Please design the shell of our robot's wrist joint: 1,200 a year, IP54, peak torque 217 N m. Neighbouring links are 115 mm across. z starts at the output face.

- Seal: 112 across, z 0 to 5.
- Reducer with its bearing plate: 110 across, back face at z 36; twelve M4 screws on a 102 circle reach 6 further.
- Stator: 82 across, z 42 to 62, enters from the output side; windings 74 across.
- Brake plate: 76 pilot, z 68 to 71; four M4 on a 92 circle reach 7 past z 71.
- Cap: closes on a plane through z 110, rising 20° toward the neck, over 1.4 of gasket. Hooks at 55, 125, 235 and 305° from the neck reach radius 54.8 and catch 20 below that plane.
- Neck: square to the axis at z 65. A 103.9 spigot enters 14 deep, to 62.5 from the axis, with twelve M4 radial threads 6.1 from its end and, midway between two, a 3 mm pin at radius 47 toward z 0. A rubber band 1.5 thick and 14 wide covers the screws, flush at 115.

Wires pass from neck to cap.

A hollow T wanted 1,200 times a year pays for a steel die, so I cast it in A356 and bore it on the lathe. The neck's hollow has 1.5° of draft and opens behind the motor, which gives the wires their way.

All the seats in the barrel lie on one axis. The stator stops on a shoulder at z 62, where the bore narrows to 76; that bore clears the windings and centres the brake plate. Staying flush at 115 leaves 2.5 mm of wall round the reducer, 2 where the neck's hollow passes it, and only 1.5 round the seal, which is thin for a casting.

At 217 N m each reducer screw carries 217 / (0.051 × 12) = 355 N, and 6 mm of thread is 1.5 diameters. The same torque bends the neck sideways, so the web to the barrel grows from 5 mm in the crotch to 30 on the flanks.

The neck ends in a sleeve with a 4 mm wall and twelve countersunk holes. The cap's hooks snap into crescents 1.6 deep.

The part in CadQuery (millimetres):

```python
"""Small housing."""

import math
import cadquery as cq

EDGE = 0.5  # lead-in chamfer
PITCH = {4: 0.7}
CLEARANCE = {4: 4.5}
SUNK_HEAD = 2.24  # ISO 10642 head, in screw diameters
SUNK = 0.4  # a countersunk head lies this far under a round face
DRILL_POINT, DRAFT, CAST_FILLET = 118, 1.5, 2
COUPLING_SCREWS = 12  # in a row that leaves 2.9 or more of metal between countersink and mouth, since the cone heads bear on that side
PIN_PROUD = 4
FLOOR_LEDGE = 4  # the shoulder that a spigot stops on
SLANT = 20  # of the cap's seam
GASKET = 1.4
HOOK_ANGLES = (55, 125, 235, 305)  # snap hooks
MOUTH_ANGLE, MOUTH_DEEP = 30, 2  # the lead-in for the hooks
CATCH_D, CATCH_HIGH, CATCH_DEEP = 50, 4, 1.6  # the crescent that a hook snaps into
MARK_D, MARK_AT = 3, 6  # zero marks beside each seam
GEAR_SCREWS = 12
PLATE_SCREWS = 4
PLATE_SCREW = (4, 12)
PLATE_RIM, PLATE_PILOT = 5, 3
SEAM_SEAL = 5
STATOR_STEP = 3

# The coupling
d, length, band, bore = 115, 14, 1.5, 104
screw, screw_at, pin, pin_r = 4, 6, 3, 47

# The joint
neck_z, neck_x, seam, gap, hook = 65, 62.5, 45, 3, 20
crotch, flank = 5, 30
gear_d, ring_w, race_w, hat = 110, 15, 17, 3
gear_pcd, gear_screw = 102, (4, 30)
web, plate, stator_d, frame_d, rear_bore = 13, 4, 82, 102, 108
iron, turns, seam_seal = 20, 5, 112

# The stations of its stack along z
r = d / 2
ring_z = -(gap + length) + web
race_z = ring_z + ring_w + 1
shoulder_z = race_z + race_w + hat + plate
iron_z = shoulder_z + 1 + turns
iron_end = iron_z + iron
rear_z = iron_end + turns + PLATE_PILOT + 1
seam_z = neck_z + seam
neck_bore = bore - 2 * FLOOR_LEDGE
plate_screw_r = (stator_d + frame_d) / 4


def polar(r, angle, z=0):
    return cq.Vector(r * math.cos(math.radians(angle)), r * math.sin(math.radians(angle)), z)


def spaced(count, first=0):
    return [first + 360 * k / count for k in range(count)]


def tan(angle):
    return math.tan(math.radians(angle))


def revolved(points):
    """The solid that a half section (r, z) sweeps about Z."""
    return cq.Workplane("XZ").polyline(points).close().revolve(360, (0, 0, 0), (0, 1, 0))


def drill(d, depth, tap=0, tap_depth=0, sink=0):
    """What a drill, tap and countersink take away, from the origin up."""
    mouth = (tap or d) / 2
    side = [(sink / 2, -1), (sink / 2, 0), (mouth, sink / 2 - mouth)] if sink else [(mouth, -1)]
    if tap:
        side += [(mouth, tap_depth), (d / 2, tap_depth)]
    point = d / 2 / tan(DRILL_POINT / 2)
    return revolved([(0, -1), *side, (d / 2, depth), (0, depth + point)])


def tapped(size, grip):
    """A blind tapped hole for a screw that goes in by grip."""
    pitch = PITCH[size]
    return drill(round(size - pitch, 1), grip + 3.2 * pitch, size, grip + 1.6 * pitch)


def neck_blend():
    """The web between barrel and neck: tight in the crotch, broad on the flanks."""
    blend_r, sections = r - 0.3, []
    for angle in range(-88, 89, 11):
        h, y, _ = polar(blend_r, angle).toTuple()
        w = flank + (crotch - flank) * h / blend_r
        section = (
            cq.Workplane("XZ", origin=(0, y, neck_z))
            .moveTo(h, -h - w)
            .bezier([(h, -h), (h + w, -h)], includeCurrent=True)
            .lineTo(h + w, h)
            .bezier([(h, h), (h, h + w)], includeCurrent=True)
            .lineTo(h - 6, h + w)
            .lineTo(h - 6, -h - w)
            .close()
        )
        sections.append(section.val())
    return cq.Workplane(obj=cq.Solid.makeLoft(sections))


def housing_skin():
    """Barrel and neck, solid."""
    barrel = (
        cq.Workplane("XY", origin=(0, 0, -20))
        .circle(r)
        .extrude(seam_z + r + 20)
        .rotate((0, 0, 0), (0, 0, 1), 180)
    )
    neck = (
        cq.Workplane(cq.Plane(origin=(2, 0, neck_z), xDir=(0, 0, 1), normal=(1, 0, 0)))
        .circle(r - 0.1)
        .extrude(neck_x - 2)
    )
    rim, reach = seam_z - GASKET, 80
    between_seams = (
        cq.Workplane("XZ")
        .polyline([(-reach, 0), (reach, 0), (reach, rim + reach * tan(SLANT)), (-reach, rim - reach * tan(SLANT))])
        .close()
        .extrude(100, both=True)
    )
    return neck_blend().union(barrel).union(neck).intersect(between_seams)


def pin_lug():
    """The rib in a cored neck that takes the locating pin."""
    return (
        cq.Workplane(cq.Plane(origin=(neck_x, 0, neck_z - pin_r - 3), xDir=(0, 0, -1), normal=(-1, 0, 0)))
        .slot2D(6 + pin + 6, pin + 6)
        .extrude(neck_x - r + 4, taper=-DRAFT)
    )


def neck_room():
    """The cored hollow of the neck. It wraps the motor's frame, and opens behind it into the cap's room as the cable way."""
    bolt_end = race_z + gear_screw[1] + 2.2 * gear_screw[0] / 2 + 2
    frame = revolved([(0, 0), (r - 0.5, 0), (r - 0.5, bolt_end - 4), (frame_d / 2, bolt_end + 6), (frame_d / 2, rear_z), (0, rear_z)])
    return (
        cq.Workplane(cq.Plane(origin=(r / 2, 0, neck_z), xDir=(0, 0, 1), normal=(1, 0, 0)))
        .circle(neck_bore / 2 - (neck_x - r / 2) * tan(DRAFT))
        .extrude(neck_x - r / 2, taper=-DRAFT)
        .cut(frame)
        .faces("<X")
        .edges()
        .fillet(CAST_FILLET)
        .cut(pin_lug())
    )


def housing_bores():
    """The seam seal's seat with its shoulder, gear pocket, stator seat, brake plate pilot and the room under the cap."""
    seal, gear, stator = seam_seal / 2, gear_d / 2, stator_d / 2
    pilot, top = stator - STATOR_STEP, seam_z + r / 2
    return revolved([
        (0, 0), (seal + 0.4, 0), (seal, 0.8), (seal, SEAM_SEAL),
        (gear + 0.3, SEAM_SEAL), (gear, SEAM_SEAL + 0.3), (gear, shoulder_z),
        (stator + 1, shoulder_z), (stator, shoulder_z + 1), (stator, iron_end),
        (pilot + 0.3, iron_end), (pilot, iron_end + 0.3),
        (pilot, rear_z - EDGE), (pilot + EDGE, rear_z),
        (rear_bore / 2, rear_z), (rear_bore / 2, top), (0, top),
    ])


def mouth_chamfer():
    """It follows the slanted rim, at one angle to the bore all round."""
    sections = []
    for high in (-1, 2 * MOUTH_DEEP):
        half = rear_bore / 2 + high * tan(MOUTH_ANGLE)
        slope = tan(SLANT) * rear_bore / 2 / half
        plane = cq.Plane(
            origin=(0, 0, seam_z - GASKET - MOUTH_DEEP + high), xDir=(1, 0, slope), normal=(-slope, 0, 1)
        )
        sections.append(cq.Workplane(plane).ellipse(half * math.hypot(1, slope), half).val())
    return cq.Workplane(obj=cq.Solid.makeLoft(sections, True))


def sleeve():
    """The socket's sleeve on the end of the neck."""
    inside, outside = bore / 2, d / 2 - band
    return (
        cq.Workplane("XZ", origin=(neck_x, 0, neck_z))
        .polyline([(0, inside), (0, outside), (length - EDGE, outside), (length, outside - EDGE),
                   (length, inside + 0.8), (length - 0.8, inside)])
        .close()
        .revolve(360, (0, 0, 0), (1, 0, 0))
    )


def catch_centre(angle):
    # The top of the catch is the face that a cap's hook catches on
    catch_z = seam_z + polar(rear_bore / 2, angle).x * tan(SLANT) - hook
    return polar(rear_bore / 2 + CATCH_DEEP - CATCH_D / 2, angle, catch_z - CATCH_HIGH)


def housing_holes():
    gear_hole = tapped(gear_screw[0], race_z + gear_screw[1] - shoulder_z)
    holes = [gear_hole.translate(polar(gear_pcd / 2, a, shoulder_z)) for a in spaced(GEAR_SCREWS)]

    plate_hole = tapped(PLATE_SCREW[0], PLATE_SCREW[1] - PLATE_RIM).rotate((0, 0, 0), (1, 0, 0), 180)
    holes += [plate_hole.translate(polar(plate_screw_r, a, rear_z)) for a in spaced(PLATE_SCREWS, 45)]

    # Radial clearance holes whose countersunk heads lie under the sleeve's round face
    outside = d / 2 - band
    sunk_hole = drill(CLEARANCE[screw], outside - bore / 2 + 1, sink=SUNK_HEAD * screw + 2 * SUNK).translate(
        (neck_x + screw_at, 0, neck_z - outside)
    )
    holes += [
        sunk_hole.rotate((0, 0, neck_z), (1, 0, neck_z), a)
        for a in spaced(COUPLING_SCREWS, 180 / COUPLING_SCREWS)
    ]

    pin_socket = drill(pin + 0.1, PIN_PROUD + 0.6, sink=pin + 0.8).rotate((0, 0, 0), (0, 1, 0), -90)
    holes.append(pin_socket.translate((neck_x, 0, neck_z - pin_r)))

    zero_mark = drill(MARK_D, 0.5)
    for side in (1, -1):
        for x, z in [(0, MARK_AT), (neck_x - MARK_AT, neck_z)]:
            holes.append(zero_mark.rotate((0, 0, 0), (1, 0, 0), side * 90).translate((x, side * r, z)))
    return cq.Compound.makeCompound([hole.val() for hole in holes])


piece = (
    housing_skin()
    .cut(neck_room())
    .cut(housing_bores())
    .cut(mouth_chamfer())
    .union(sleeve())
)
for angle in HOOK_ANGLES:
    catch = cq.Workplane("XY").circle(CATCH_D / 2).extrude(CATCH_HIGH).translate(catch_centre(angle))
    piece = piece.cut(catch)

result = piece.cut(housing_holes())
```
